Electronics of about 1.2 kg ride in the rear of a robot's body, over gravel. Design their carrier; 60 a year. Datum: midway between the robot's wheels in plan; x rearward, in mm.

- It rests on four rubber mounts, 15 mm high, with M5 threads at (211, ±108) and (429, ±60). Nothing under it can be reached once it is in.
- Units are fixed from above by M4 screws at (240, 0), (240, 108), (240, -12), (240, -110), (310, 39), (310, 113), (372, 31), (372, 113) and (421, ±34).
- A circuit board stands 10 mm off the carrier's underside, on M3 posts at x 289 and 401, y -100.5 and -23.5.
- Room: x 135 to 450, y ±145. The body's corners are cut off where x + |y| reaches 555.
- Indoor conditions, with shaking.

The load is light, but a flat sheet on four soft mounts would drum. So this is 2 mm 5052, laser-cut, with a lip 14 mm high bent up along each side. The lips stop 24 mm short of the ends.

The sheet covers x 200 to 440 and y ±124, just enough to hold every screw. Past the ends of the lips it is only ±120 wide, and at the rear both corners are cut off by 18 mm. There x + |y| is 542, which leaves about 9 mm to the body's limit for the tray to move on its rubber.

Nobody can hold a nut in the 15 mm below. All M4 points are therefore reamed 5.4 mm holes for clinch nuts, pressed in before the tray goes into the body. The board's posts are clinched too, in 4.2 mm holes. The mounts' holes are 5.5 mm, so that four rubber mounts slightly out of place still line up.

The model, in build123d:

```python
"""Rear tray."""

from functools import cache
from math import cos, radians, sin, tan
from build123d import *

TRAY_Z = 140
TRAY_T = 2
TRAY_SIDE = 124
TRAY_SPANS = ((-390, -200), (200, 440))
MOUNTS = ([(x, s * y) for x, y in ((-380, 60), (-211, 108)) for s in (-1, 1)], [(x, s * y) for x, y in ((211, 108), (429, 60)) for s in (-1, 1)])
UNITS = {  # size, where each copy stands on the trays, and the columns and rows of its sockets
    "Computer": ((100, 170, 58), [(-315, 0)], ([0], (-40, 0, 40))),
    "Motor driver": ((32, 96, 76), [(-240, -54), (240, 54)], ([0], (-35, -21, -7, 7, 21, 35))),
    "Motion controller": ((36, 72, 70), [(-240, 62)], ([0], (-26, -13, 0, 13, 26))),
    "Wireless bridge": ((36, 86, 70), [(240, -61)], ([0], (-35, -21, -7, 7, 21, 35))),
    "Contactor": ((50, 62, 56), [(310, 76)], ((-12, 12), (-21, -7, 7, 21))),
    "Safety controller": ((44, 70, 56), [(372, 72)], ((-11, 11), (-21, -7, 7, 21))),
    "Fuse holder": ((26, 70, 30), [], ([0], (-26, -13, 0, 13, 26))),  # on neither tray
    "Charge diode": ((26, 56, 30), [(421, 0)], ([0], (-20, -7, 7, 20))),
}
POWER_BOARD = (120, 85)
POWER_BOARD_AT = (345, -62)
CLEAR = {3: 3.4, 4: 4.5, 5: 5.5, 6: 6.6, 8: 9, 10: 11}
CLINCH = {4: 5.4, 5: 6.4}
BELOW = (Align.CENTER, Align.CENTER, Align.MAX)
CUT = Mode.SUBTRACT
Z = Vector(0, 0, 1)


def up(z):
    return Pos(0, 0, z)


def grid(xs, ys, z=0):
    return [Pos(x, y, z) for x in xs for y in ys]


def on(frames, places):
    """Each of the places in each of the frames."""
    return [f * p for f in (frames if isinstance(frames, list) else [frames]) for p in (places if isinstance(places, list) else [places])]


def drilled(places, d, depth):
    with Locations(places):
        Cylinder(d / 2, depth, align=BELOW, mode=CUT)


def prism(corners, high, plane=Plane.XY, radius=0, mode=Mode.ADD):
    with BuildSketch(plane) as sketch:
        Polygon(*corners, align=None)
        if radius:
            fillet(sketch.vertices(), radius)
    extrude(sketch.sketch, high, dir=plane.z_dir, mode=mode)


def inset(corners, by):
    """An anticlockwise outline with each edge moved in by its own amount."""
    by, out = by if isinstance(by, list) else [by] * len(corners), []
    for k, here in enumerate(corners):
        n0, n1 = (Z.cross(Vector(b) - Vector(a)).normalized() for a, b in ((corners[k - 1], here), (here, corners[(k + 1) % len(corners)])))
        det = n0.cross(n1).Z
        out.append((here[0] + (by[k - 1] * n1.Y - by[k] * n0.Y) / det, here[1] + (by[k] * n0.X - by[k - 1] * n1.X) / det))
    return out


def flange(angle, length, short=(0, 0), splay=(0, 0), wider=(0, 0)):
    """A flange that folds up by angle (down, if negative); length counts from the mould line, the pairs are for its two ends."""
    return angle, length, short, splay, wider


def folded(outline, flanges, t, r, place=Location()):
    """A sheet from z = 0 to t inside its mould lines, with flanges on the numbered edges."""
    setbacks = [(r + t) * tan(radians(abs(flanges[k][0])) / 2) if k in flanges else 0 for k in range(len(outline))]
    web = [Vector(p) for p in inset(outline, setbacks)]
    solids = [Solid.extrude(Face(Wire.make_polygon(web)), Z * t)]
    for k, (angle, length, short, splay, wider) in flanges.items():
        along = (web[(k + 1) % len(web)] - web[k]).normalized()
        a, b, out, rise = web[k] + along * short[0], web[(k + 1) % len(web)] - along * short[1], along.cross(Z), Z * (1 if angle > 0 else -1)
        centre, turn = Z * (t / 2) + rise * (r + t / 2), radians(abs(angle))
        spot = lambda radius, f: centre + (out * sin(f * turn) - rise * cos(f * turn)) * radius
        arcs = [Edge.make_three_point_arc(*(a + spot(radius, f) for f in (0, 0.5, 1))) for radius in (r, r + t)]
        solids.append(Solid.extrude(Face(Wire([*arcs, *(Edge.make_line(a + spot(r, f), a + spot(r + t, f)) for f in (0, 1))])), b - a))
        flat, way = length - setbacks[k], out * cos(turn) + rise * sin(turn)
        p, q = a + spot(r + t, 1) - along * wider[0], b + spot(r + t, 1) + along * wider[1]
        solids.append(Solid.extrude(Face(Wire.make_polygon([p, q, q + (way + along * splay[1]) * flat, p + (way - along * splay[0]) * flat])), spot(r, 1) - spot(r + t, 1)))
    add([place * s for s in solids])


def oblong(x0, x1, y0, y1):
    return [(x0, y0), (x1, y0), (x1, y1), (x0, y1)]


unit_ears = lambda size: grid((-30, 30) if size[0] > 60 else [0], (-size[1] / 2 - 6, size[1] / 2 + 6), 3)
board_holes = lambda size: grid((4 - size[0] / 2, size[0] / 2 - 4), (4 - size[1] / 2, size[1] / 2 - 4))
UNIT_SCREWS = [Pos(x, y, TRAY_Z) * p for size, spots, _ in UNITS.values() for x, y in spots for p in unit_ears(size)]
STANDOFFS = on(Pos(*POWER_BOARD_AT, TRAY_Z - TRAY_T), board_holes(POWER_BOARD))


def tray(k):
    x0, x1 = TRAY_SPANS[k]
    lip = flange(90, 14, (24, 24))
    folded(oblong(x0, x1, -TRAY_SIDE, TRAY_SIDE), {0: lip, 2: lip}, TRAY_T, 2, up(TRAY_Z - TRAY_T))
    for s in (-1, 1):
        tip, way = (x1, -1) if k else (x0, 1)
        prism([(tip, s * (TRAY_SIDE - 22)), (tip + way * 22, s * TRAY_SIDE), (tip, s * TRAY_SIDE)], TRAY_T, Plane.XY.offset(TRAY_Z - TRAY_T), mode=CUT)
    drilled([Pos(*p, TRAY_Z) for p in MOUNTS[k]], CLEAR[5], TRAY_T)
    drilled([p * up(-3) for p in UNIT_SCREWS if x0 < p.position.X < x1], CLINCH[4], TRAY_T)


@cache
def make_rear_tray():
    with BuildPart() as sheet:
        tray(1)
        drilled(on(STANDOFFS, up(TRAY_T)), 4.2, TRAY_T)
    return sheet.part


result = make_rear_tray()
```
